Main housing of a desk robot's head, 300 a year. Datum: centre of the neck's flat top, which slopes 11° down to the back; y back along it, z up square to it, mm.

- Neck: spigot 16 round, 4 long, with a blunt key reaching 9.4 back.
- Display: board 27.2 square, front at y −20.9, middle at z 22.9, 2 mm holes on a 23.5 square, two of them for 1.4 mm screws. Its glass is 1.6 thick, with a 0.7 foam seal ahead, 28.4 wide. Lit area 21.7 × 10.9, centred at z 24.9.
- Touch board: 18 × 15 × 1, parallel to the neck's top, centred at y −6.1; it senses a finger through up to 1.5 of insulating material.
- Battery tray: front at y −16.4, 2 mm screws at x ±17, z 21.5; notches in its ends from x ±16.85 outward, 1.9 high, at z 14.5 and 28.5.
- Ear discs: seats at x ±22.5, y −1.1, z 23.5; pegs 10 × 3 × 2, the long side running to the back and 26° down.
- Rear cover: joint at y 16.2, lips 38.8 × 36.8 × 2.4; 2 mm screws at x ±16.5, z 8.3 and 34.7.

A hand presses the top with 50 N.

All the inner parts go in from behind, so the shell is a rounded box, open at the back: 45 mm wide to meet the ear seats, and 43 high. It is a PLA filament print, made face down with supports under the rounding.

Walls are 1.4 mm and the face 2.4. The window, 25 × 15 mm, clears the lit area by 1.65 at the sides and 2.05 above and below. Four posts carry the display: two end in pins that place it, two take screws.

The roof is 3 mm thick round the touch board's pocket and 1.4 over it, thin enough to sense through. I estimate 15 MPa there under 50 N, against 25 across the layers; a press test must confirm it.

The floor thickens to 4 mm round the neck's keyed socket. Side ribs guide the display's seal and place the tray. The cover's corner bosses slope toward the face, so they print without supports.

The part in build123d (millimetres):

```python
"""Head shell. The origin is the head's centre; the centre of the neck's flat top lies at (0, 2.6, -21.5)."""

import math
from functools import cache
from build123d import *

UP = (Align.CENTER, Align.CENTER, Align.MIN)
SIDES = (-1, 1)
WALL = 1.4
PLAY = 0.15  # a side, in glued sockets
KEY_PLAY, PEG_R = 0.1, 0.8  # play a side, and corners, of the flat pegs that set the ears within 2 degrees
LEAD_IN, MOUTH = 0.4, 0.3  # chamfers on pegs and at the mouths of holes
HEAD_W, HEAD_D, HEAD_H, HEAD_R = 45, 46, 43, 9.5
FACE_T = 2.4
WINDOW_W, WINDOW_H, WINDOW_R, WINDOW_Z = 25, 15, 2, 3.4
SEAM_Y = 18.8  # the cover's seam lies in the rear rounding
HATCH_W, HATCH_H, HATCH_R = 39.2, 37.2, 6.6
LIP_L = 2.4
BOSS_X, BOSS_Z, BOSS_W, BOSS_L = 16.5, 13.2, 5, 7  # corner bosses for the cover
RAIL_Z, RAIL_T, RAIL_X, RAIL_END = 7, 1.6, 17, -6  # side ribs that guide mask and display and place the tray
SOCKET_PAD, PAD_GAP = 20.4, 0.4  # thickened floor round the neck's spigot, and its gap to the cover's lip
CROWN_T, CROWN_FRONT, CROWN_REAR = 3, -14, 9  # the roof is thickened round the touch board, which senses through the plain wall
PILOT_D = 1.6
PILOT_L = 6
SMALL_PILOT_D = 1.1
SMALL_PILOT_L = 3.6
EAR_Y = 1.5
EAR_Z = 2
EAR_PEG_W, EAR_PEG_T, EAR_PEG_L = 10, 3, 2  # the width runs to the back and down, by BLADE_TILT
BLADE_TILT = 26
NECK_Y = 2.6  # behind the head's centre
SPIGOT_D = 16
SPIGOT_L = 4
SPIGOT_KEY = 9.4
OLED_HOLES = 23.5
GLASS_T = 1.6
LIT_UP = 2  # the lit area, 21.7 x 10.9, lies this far above the board's middle
POST_D, PIN_D, PIN_L = 3, 1.7, 2  # two posts end in a pin, two take a screw
MASK_W = 28.4
MASK_SQUEEZED = 0.7
TRAY_Y = -13.8
TRAY_SCREW_X = 17
TOUCH_W = 18
TOUCH_L = 15
TOUCH_Y = -3.5
FACE_IN = FACE_T - HEAD_D / 2
OLED_Y, OLED_Z = FACE_IN + MASK_SQUEEZED + GLASS_T, WINDOW_Z - LIT_UP
TOUCH_Z = HEAD_H / 2 - WALL
CORNERS = [(x * BOSS_X, z * BOSS_Z) for x in SIDES for z in SIDES]
TRAY_SCREWS = [(s * TRAY_SCREW_X, 0) for s in SIDES]
OLED_SCREWS = [(s * OLED_HOLES / 2, s * OLED_HOLES / 2) for s in SIDES]
OLED_PINS = [(-x, y) for x, y in OLED_SCREWS]


def rearward(y, z=0):
    """A plane across the figure, seen from behind: its z points to the back."""
    return Plane((0, y, z), x_dir=(-1, 0, 0), z_dir=(0, 1, 0))


def ear_plane(side):
    """On the side of the head: z points outward, y up and leaning back by BLADE_TILT."""
    return Plane(Pos(side * HEAD_W / 2, EAR_Y, EAR_Z) * Rot(-BLADE_TILT, 0, 0) * Plane((0, 0, 0), x_dir=(0, side, 0), z_dir=(side, 0, 0)).location)


def flanks(builder):
    """The outermost flat face on each side."""
    faces = builder.faces().filter_by(Axis.X).sort_by(Axis.X)
    return faces[0], faces[-1]


def mouths(*faces):
    """The edges of the holes in these faces."""
    return [edge for face in faces for wire in face.inner_wires() for edge in wire.edges()]


def peg_section(width, thickness, play=0):
    """A flat tenon, wide along x."""
    with BuildSketch() as section:
        RectangleRounded(width + 2 * play, thickness + 2 * play, PEG_R + play)
    return section.sketch


def spigot_section(play=0):
    """Round, with a blunt point to the back that keys the head."""
    r = SPIGOT_D / 2 + play
    with BuildSketch() as section:
        with Locations((0, r * math.sqrt(0.5))):
            Rectangle(r, r, rotation=45)
        split(bisect_by=Plane.ZX.offset(SPIGOT_KEY + play), keep=Keep.BOTTOM)
        Circle(r)
    return section.sketch


@cache
def head_skin(wall=0):
    with BuildPart() as skin:
        Box(HEAD_W - 2 * wall, HEAD_D - 2 * wall, HEAD_H - 2 * wall)
        fillet(skin.edges(), HEAD_R - wall)
    return skin.part


def head_room():
    """The head's hollow, less all that is printed inside the shell."""
    with BuildPart() as room:
        add(head_skin(WALL))
        split(bisect_by=rearward(FACE_IN))
        with BuildSketch(rearward(SEAM_Y - LIP_L)):
            RectangleRounded(HATCH_W, HATCH_H, HATCH_R)
        extrude(amount=HEAD_R)
        # corner bosses, sloped toward the face
        inner, outer = BOSS_X - BOSS_W / 2, HEAD_W / 2
        with BuildSketch(*[Plane.XY.offset(s * BOSS_Z) for s in SIDES]):
            Polygon((inner, SEAM_Y), (inner, SEAM_Y - BOSS_L), (outer, SEAM_Y - BOSS_L - outer + inner), (outer, SEAM_Y), align=None)
            mirror(about=Plane.YZ)
        extrude(amount=BOSS_W / 2, both=True, mode=Mode.SUBTRACT)
        # side ribs
        guide = MASK_W / 2 + PLAY
        with BuildSketch(*[Plane.XY.offset(s * RAIL_Z) for s in SIDES]):
            Polygon((guide, FACE_IN), (outer, FACE_IN), (outer, RAIL_END), (RAIL_X + 1, RAIL_END), (RAIL_X, RAIL_END - 1), (RAIL_X, TRAY_Y),
                    (guide + 1, TRAY_Y), (guide, TRAY_Y - 1), align=None)
            mirror(about=Plane.YZ)
        extrude(amount=RAIL_T / 2, both=True, mode=Mode.SUBTRACT)
        # bosses for the tray, between the ribs
        with BuildSketch(rearward(FACE_IN)):
            with Locations(*[(s * (guide + outer) / 2, 0) for s in SIDES]):
                Rectangle(outer - guide, BOSS_W)
        extrude(amount=TRAY_Y - FACE_IN, mode=Mode.SUBTRACT)
        # thickened crown, sloped toward the face
        roof, under = HEAD_H / 2, HEAD_H / 2 - CROWN_T
        with BuildSketch(Plane.YZ):
            Polygon((CROWN_FRONT - CROWN_T, roof), (CROWN_FRONT, under), (CROWN_REAR, under), (CROWN_REAR, roof), align=None)
        extrude(amount=outer, both=True, mode=Mode.SUBTRACT)
        # floor pad, which ends short of the cover's lip
        with BuildSketch(Plane.XY.offset(-HEAD_H / 2)):
            with Locations((0, NECK_Y)):
                RectangleRounded(SOCKET_PAD, SOCKET_PAD, 1, rotation=45)
            split(bisect_by=Plane.ZX.offset(SEAM_Y - LIP_L - PAD_GAP), keep=Keep.BOTTOM)
        extrude(amount=SPIGOT_L, mode=Mode.SUBTRACT)
    return room.part


room, spigot, peg = head_room(), spigot_section(PLAY), peg_section(EAR_PEG_W, EAR_PEG_T, KEY_PLAY)
with BuildPart() as shell:
    add(head_skin())
    split(bisect_by=rearward(SEAM_Y), keep=Keep.BOTTOM)
    add(room, mode=Mode.SUBTRACT)
    # window
    with BuildSketch(rearward(-HEAD_D / 2, WINDOW_Z)):
        RectangleRounded(WINDOW_W, WINDOW_H, WINDOW_R)
    extrude(amount=FACE_T, mode=Mode.SUBTRACT)
    # posts for the display: two pins place it, two screws hold it
    with Locations(rearward(FACE_IN, OLED_Z)):
        with GridLocations(OLED_HOLES, OLED_HOLES, 2, 2):
            Cylinder(POST_D / 2, OLED_Y - FACE_IN, align=UP)
    with Locations(rearward(OLED_Y, OLED_Z)):
        with Locations(*OLED_PINS):
            Cylinder(PIN_D / 2, PIN_L - LEAD_IN, align=UP)
            with Locations((0, 0, PIN_L - LEAD_IN)):
                Cone(PIN_D / 2, PIN_D / 2 - MOUTH, LEAD_IN, align=UP)
        with Locations(*OLED_SCREWS):
            CounterSinkHole(SMALL_PILOT_D / 2, SMALL_PILOT_D / 2 + MOUTH, SMALL_PILOT_L, 90)
    # pocket for the touch board, with a ramp at its rear end
    front, rear = (TOUCH_Y + s * (TOUCH_L / 2 + 2 * PLAY) for s in SIDES)
    deep = CROWN_T - WALL
    with BuildSketch(Plane.YZ):
        Polygon((front, TOUCH_Z - deep), (rear + 1.5 * deep, TOUCH_Z - deep), (rear, TOUCH_Z), (front, TOUCH_Z), align=None)
    extrude(amount=TOUCH_W / 2 + 2 * PLAY, both=True, mode=Mode.SUBTRACT)
    # socket for the neck
    with BuildSketch(Plane((0, NECK_Y, -HEAD_H / 2))):
        add(spigot)
    extrude(amount=SPIGOT_L, mode=Mode.SUBTRACT)
    # sockets for the ears
    with BuildSketch(*[ear_plane(s) for s in SIDES]):
        add(peg)
    extrude(amount=-EAR_PEG_L, mode=Mode.SUBTRACT)
    face, floor = shell.faces().sort_by(Axis.Y)[0], shell.faces().sort_by(Axis.Z)[0]
    chamfer(mouths(face, floor, *flanks(shell)), MOUTH)
    # pilot holes for the cover and the tray
    for y, holes in ((SEAM_Y, CORNERS), (TRAY_Y, TRAY_SCREWS)):
        with Locations(rearward(y)):
            with Locations(*holes):
                CounterSinkHole(PILOT_D / 2, PILOT_D / 2 + MOUTH, PILOT_L, 90)

result = shell.part
```
